Background: a turntable for roll cages stands on a welded frame. This member ties the frame's two long sides together.

- The long sides are 50 mm high, from 30 to 80 mm above the floor. Their inner faces are 810 mm apart.
- Four are used per frame: two at the ends, and two 85 mm either side of the middle, where a plate for the centre spindle is welded between them.
- The top must be level with the long sides, since a ring of roller supports lies across both.
- Worst load, on an end member: a jack pushes up with 3.0 kN, 168 mm outside its centre line, at mid length.
- Both ends are closed by welding.
- Outdoors, wet with detergent every day.
- 80 a year.

The jack's push decides the section. As a simple beam, 3.0 kN × 810 / 4 gives 608 N m, and the offset adds 252 N m of twist in each half.

I take 30 x 50 x 2 box tube, on edge. At its vent hole the section modulus is about 3540 mm³, so bending gives 172 MPa and twist about 47 MPa in shear, together some 190 MPa, just under the yield point. A 30 x 30 x 2 tube would see over 300 MPa in bending and yield. The 50 mm height also brings top and bottom level with the long sides.

The material is stainless 304, because daily detergent would get under paint at the welds. Each piece is sawn square to 810 mm and fits between the long sides with no other work on its ends.

Welding seals both ends, so a 5 mm hole in the middle of the underside lets weld gas out, and later any water.

The part in build123d (millimetres):

```python
"""Cross rail. It lies along X, centred on the origin, which is 55 mm above the floor; its underside faces -Z."""

from collections import namedtuple
from build123d import *

Z = Vector(0, 0, 1)
Tube = namedtuple("Tube", "w h wall r")
Drilling = namedtuple("Drilling", "at way d depth thread length finish", defaults=(None, 0, None))
RAIL = Tube(30, 50, 2, 3)
FRAME_Y = 420
CROSS_RAIL_L = 2 * FRAME_Y - RAIL.w
VENT_D = 5  # lets weld gas and water out of closed tubes
CROSS_RAIL_HOLES = [Drilling(Vector(0, 0, -RAIL.h / 2), Z, VENT_D, 6)]


def chamfered(points):
    """The corners (r, z) of a profile; a third number chamfers that corner."""
    out = []
    for before, point, after in zip([points[-1], *points], points, [*points[1:], points[0]]):
        here = Vector(point[:2])
        out += [here + (Vector(p[:2]) - here).normalized() * point[2] for p in (before, after)] if len(point) > 2 else [here]
    return [(p.X, p.Y) for p in out]


def turn(points, plane=Plane.XZ, mode=Mode.ADD):
    """Revolves a half profile about the plane's y direction."""
    with BuildSketch(plane) as profile:
        Polygon(*chamfered(points), align=None)
    revolve(profile.sketch, Axis(plane.origin, plane.y_dir), mode=mode)


def drill(holes):
    """Holes as a 118 degree drill leaves them, its tip at their depth; threads stand at their major diameter."""
    for hole in holes:
        r, kind = hole.d / 2, hole.finish[0] if hole.finish else None
        wide = hole.thread.d / 2 if hole.thread else hole.finish[1] / 2 if kind else r
        mouth = [(wide, -1), (wide, 0), (r, wide - r)] if kind == "countersink" else [(wide, -1), (wide, hole.length), (r, hole.length)] if wide > r else [(r, -1)]
        side = Plane(hole.at, z_dir=hole.way).x_dir
        turn([(0, -1), *mouth, (r, hole.depth - 0.6 * r), (0, hole.depth)], Plane(hole.at, side, side.cross(hole.way)), Mode.SUBTRACT)


def tube_section(tube, plane):
    with BuildSketch(plane) as section:
        RectangleRounded(tube.w, tube.h, tube.r) if tube.r else Rectangle(tube.w, tube.h)
        if tube.wall:
            RectangleRounded(tube.w - 2 * tube.wall, tube.h - 2 * tube.wall, tube.r - tube.wall, mode=Mode.SUBTRACT)
    return section.sketch


tube = RAIL
length = CROSS_RAIL_L
holes = CROSS_RAIL_HOLES

with BuildPart() as part:
    extrude(tube_section(tube, Plane.YZ), length / 2, both=True)
    drill(holes)

result = part.part
```
